At the rear end of a servo motor's shaft, this part carries a glass code disc and a small magnet, and holds the bearing's inner ring against its shoulder. Measured from that ring's rear face, where the ring spans 8 to 12.5 mm, the shaft stands out 2.3 mm at 8.005 mm diameter with an M2.5 thread in its end for a 6 mm cap screw, its head 4.5 mm across and 2.5 high. The disc (22 mm, bore 10, 1 mm thick) lies from 6.9 to 7.9 mm and is shifted true before it is glued; the ring magnet (8 mm outside, 3 high) faces a board at 11.6 mm. Fixed parts leave an 11.6 mm hole up to 2.4 mm, and an LED and its holder come in to radius 6 up to 5 mm and to radius 7.1 up to 6.4 mm. Speeding up takes 0.012 N m, and 100,000 are needed a year.

The disc shows every wobble, so the bore, the end face and the disc's seat must run true to one another. I turn the hub from 6061 bar. Aluminium also leaves the magnet's field alone, which steel would not.

The nose is 10.6 mm across and presses only on the inner ring. The bore, 8.02 mm, ends 0.3 mm beyond the shaft's tip, so the screw clamps the hub on the bearing and not on the shaft. With about 1 kN in the screw, friction of 0.15 and a mean radius of 4.8 mm, the face grips with 0.7 N m, far above the 0.012 asked.

A flange of 13 mm begins at 5.6 mm, above the LED's holder, and gives the disc a glued seat 1.5 mm wide. The pilot inside the disc is 9.8 mm, which leaves 0.1 mm all round to shift it.

The screw's head sinks flush into a 5 mm counterbore. The magnet sits over it in a pocket of 8.05 mm.

The part in CadQuery (millimetres):

```python
"""Disc hub. z runs along the shaft to the rear, and the rear face of the bearing's inner ring lies at z = 62 (PLATFORM_END)."""

import cadquery as cq

LEAD_IN = 0.3
PLATFORM_END = 62
HUB_NOSE_D, HUB_BORE, HUB_FLANGE_D, HUB_PILOT_D = 10.6, 8.02, 13, 9.8
HUB_BORE_END, HUB_SCREW_Z, HUB_FLANGE_Z, HUB_END = 64.6, 65.5, 67.6, 71
HUB_HOLE_D, HUB_COUNTERBORE_D = 2.7, 5
DISC_Z = 68.9
TURN_MAGNET = (8, 4, 3)  # outside, hole, height
TURN_MAGNET_PLAY = 0.05
NOSE_FILLET = 0.4


nose, bore, pocket, floor = HUB_NOSE_D / 2, HUB_BORE / 2, (TURN_MAGNET[0] + TURN_MAGNET_PLAY) / 2, HUB_END - TURN_MAGNET[2]
hub = (
    cq.Workplane("XZ")
    .moveTo(bore + LEAD_IN, PLATFORM_END)
    .lineTo(nose, PLATFORM_END)
    .lineTo(nose, HUB_FLANGE_Z - NOSE_FILLET)
    .tangentArcPoint((nose + NOSE_FILLET, HUB_FLANGE_Z), relative=False)
    .lineTo(HUB_FLANGE_D / 2, HUB_FLANGE_Z)
    .lineTo(HUB_FLANGE_D / 2, DISC_Z)
    .lineTo(HUB_PILOT_D / 2, DISC_Z)
    .lineTo(HUB_PILOT_D / 2, HUB_END - LEAD_IN)
    .lineTo(HUB_PILOT_D / 2 - LEAD_IN, HUB_END)
    .lineTo(pocket, HUB_END)
    .lineTo(pocket, floor)
    .lineTo(HUB_COUNTERBORE_D / 2, floor)
    .lineTo(HUB_COUNTERBORE_D / 2, HUB_SCREW_Z)
    .lineTo(HUB_HOLE_D / 2, HUB_SCREW_Z)
    .lineTo(HUB_HOLE_D / 2, HUB_BORE_END)
    .lineTo(bore, HUB_BORE_END)
    .lineTo(bore, PLATFORM_END + LEAD_IN)
    .close()
    .revolve(360, (0, 0, 0), (0, 1, 0))
)

result = hub
```
